The lower left side of an outdoor sweeping machine needs a removable cover, 300 a year, over a steel rail with six M5 threads. From the front upper thread, which is 408 mm above the floor, the others are 298, 613 and 1,238 mm back in the same row, then 129 mm straight down, and 768 back and 238 down. The cover meets its neighbours 29 mm above the row, 47 mm ahead of the first thread, and round the tail's 100 mm corner, 1,350 mm back, where the seam lies 85 mm in from the side. Below the row the tail curves in under the machine at a radius of 402 mm. A 500 mm brush works under the front 355 mm and needs the space up to 240 mm above the floor; behind it the cover should hide wheel and roller down to about 110 mm. It also carries a 488 mm disc, centred 940 back and 13 up, 12 mm proud of the side. It must stay flat from −20 to 50 °C.

A large, thin, rounded cover at 300 a year suits vacuum-formed ABS, 3 mm after thinning, trimmed on a router. One mould gives the side, the tail's corner and the raised cone that the disc is bonded to.

The lower edge is 254 mm above the floor over the brush, then steps down to 108 mm. A scoop 12 mm deep lies at the step.

Heat decides the fixings. ABS grows far more than the steel rail, and I allow 0.3 % each way. If all six holes were round, the skirt would buckle. So only the second screw of the upper row has a round hole. The other five sit in lengthwise slots. Those near it have 2 mm of run and the lower rear one 3 mm. The last screw of the row is 940 mm away, where the skin moves 2.8 mm each way, so it has 6 mm.

In the upper row the slots are 5.5 mm high, so the skirt can't sag. For the two lower screws, 129 and 238 mm under the row, that would be too tight: there the skin also moves 0.4 and 0.7 mm up and down, and an M5 screw would have only 0.25 mm each way. So these two slots are 7 mm high, which gives 1 mm each way, and 15 mm washers under the heads cover them. The upper row still carries the skirt.

A tight head would grip the skin as a round hole does. So the five screws in slots must have a nylon patch, and be turned back a quarter turn, 0.2 mm, once their heads touch. Liquid threadlocker can crack ABS.

CAD program (CadQuery, mm):

```python
"""Left skirt. x: to the machine's left, y: rearward, z: up; the origin is on the floor under the rear axle, and the front upper thread is at y = -948, z = 408."""

import math
import cadquery as cq

WALL = 3  # formed ABS, after thinning
SEAM = 0.5  # each panel's share of a gap
HALF_WIDTH, NOSE, TAIL, WAIST = 397, -1185, 402, 437
FRONT_CORNER, REAR_CORNER = 210, 100
FRONT_SEAM = -995
REAR_SEAM = 312
SKIRT_HIGH, SKIRT_LOW, TUCK_Z = 254, 108, 408
SKIRT_SCREWS = [(290, 408), (-948, 408), (-650, 408), (-335, 408), (-948, 279), (-180, 170)]
SKIRT_ANCHOR, SKIRT_GROWTH = SKIRT_SCREWS[2], 0.003  # one round hole locates a skirt; from -20 to 50 C its ABS moves by this share each way on the steel rail
SKIRT_SLOTS = [(point, round(2 * SKIRT_GROWTH * abs(point[0] - SKIRT_ANCHOR[0]))) for point in SKIRT_SCREWS if point != SKIRT_ANCHOR]  # place and run of the slots under the other heads
LOW_SLOT_HIGH = 7  # below the upper row the skin also moves up and down, by up to 0.7 each way; 15 mm washers cover these slots
SCOOP, SCOOP_DEEP = [(-720, 150, 60), (-655, 280, 24), (-560, 280, 75), (-420, 0), (-720, 0)], 12
DISC_AT = (-8, 421)
DISC_R = 244
BOSS_R = 278
BOSS_X = 409
CLEAR = {3: 3.4, 4: 4.5, 5: 5.5, 6: 6.6, 8: 9, 10: 11}  # clearance holes; a tapped hole is drawn at its thread's size


def outline(workplane, *corners):
    """A closed wire through corners (u, v), or (u, v, radius) where they are rounded."""
    points, turns = [cq.Vector(c[0], c[1], 0) for c in corners], []
    for k, point in enumerate(points):
        back, on = (points[k - 1] - point).normalized(), (points[(k + 1) % len(points)] - point).normalized()
        half, radius = back.getAngle(on) / 2, corners[k][2] if len(corners[k]) > 2 else 0
        reach, bulge = radius / math.tan(half), radius / math.sin(half) - radius
        turn = [point + back * reach, point + (back + on).normalized() * bulge, point + on * reach] if radius else [point]
        turns.append([(p.x, p.y) for p in turn])
    wire = workplane.moveTo(*turns[-1][-1])
    for turn in turns:
        wire = wire.lineTo(*turn[0])
        if len(turn) > 1:
            wire = wire.threePointArc(turn[1], turn[2])
    return wire.close()


def mirrored(*corners):
    """The corners of an outline that is alike on both sides of u = 0, from those of its right half."""
    return [*corners, *[(-c[0], *c[1:]) for c in reversed(corners)]]


def skirt_hull(depth):
    """The body below the waist: upright, with its tail tucked under."""
    half_width, radius = HALF_WIDTH - depth, TAIL - depth
    tail = (
        cq.Workplane("YZ", origin=(-half_width, 0, 0))
        .moveTo(0, TUCK_Z - radius)
        .threePointArc((radius * math.sqrt(0.5), TUCK_Z - radius * math.sqrt(0.5)), (radius, TUCK_Z))
        .lineTo(radius, WAIST + 30)
        .lineTo(0, WAIST + 30)
        .close()
        .extrude(2 * half_width)
        .edges()
        .filter(lambda e: abs(e.Center().x) > 1 and e.Center().y > 1 and e.Center().z < WAIST + 29)
        .fillet(REAR_CORNER - depth)
    )
    corners = mirrored((half_width, NOSE + depth, FRONT_CORNER - depth), (half_width, 0))
    return outline(cq.Workplane("XY", origin=(0, 0, 60)), *corners).extrude(WAIST - 30).union(tail)


def disc_boss(depth):
    """The low cone under the side disc."""
    slope = (BOSS_R - DISC_R - 6) / (BOSS_X - HALF_WIDTH)
    top = DISC_R + 6 + depth * (slope - math.hypot(1, slope))
    return (
        cq.Workplane("XZ", origin=(BOSS_X - depth, *DISC_AT))
        .polyline([(0, 0), (0, top), (-24, top + 24 * slope), (-24, 0)])
        .close()
        .revolve(360, (0, 0), (1, 0))
        .faces(">X")
        .edges()
        .fillet(24 - depth)
    )


def skirt_form(depth):
    # the scoop narrows at 45 degrees, from a mouth outside the skin to its floor
    run = SCOOP_DEEP + 3 + depth
    mouth = outline(cq.Workplane("YZ", origin=(HALF_WIDTH + 3, 0, 0)), *SCOOP).offset2D(3 + depth * math.sqrt(2)).val()
    floor = mouth.offset2D(-run, "intersection")[0].moved(cq.Location(cq.Vector(-run, 0, 0)))
    scoop = cq.Workplane(obj=cq.Solid.makeLoft([mouth, floor]))

    form = skirt_hull(depth).union(disc_boss(depth)).cut(scoop)
    for x, radius in ((HALF_WIDTH - depth, 8 - depth), (HALF_WIDTH - SCOOP_DEEP - depth, 5 + depth)):
        form = (
            form.edges()
            .filter(lambda e: abs(e.Center().x - x) < 0.01 and -760 < e.Center().y < -400 and 61 < e.Center().z < 300)
            .fillet(radius)
        )
    return form


def side_skirt_trim():
    top = WAIST - SEAM
    return outline(
        cq.Workplane("YZ", origin=(REAR_SEAM + SEAM, 0, 0)),
        (FRONT_SEAM + SEAM, top),
        (FRONT_SEAM + SEAM, SKIRT_HIGH),
        (-612, SKIRT_HIGH, 55),
        (-524, SKIRT_LOW, 8),
        (430, SKIRT_LOW),
        (430, top),
    ).extrude(120)


skirt = skirt_form(0).intersect(side_skirt_trim()).cut(skirt_form(WALL))

side = cq.Plane(origin=(HALF_WIDTH - 2 * WALL, 0, 0), xDir=(0, 1, 0), normal=(1, 0, 0))
skirt = skirt.cut(cq.Workplane(side).pushPoints([SKIRT_ANCHOR]).circle(CLEAR[5] / 2).extrude(4 * WALL))
for point, run in SKIRT_SLOTS:
    high = CLEAR[5] if point[1] == SKIRT_ANCHOR[1] else LOW_SLOT_HIGH
    skirt = skirt.cut(cq.Workplane(side).pushPoints([point]).slot2D(run + high, high).extrude(4 * WALL))

result = skirt
```
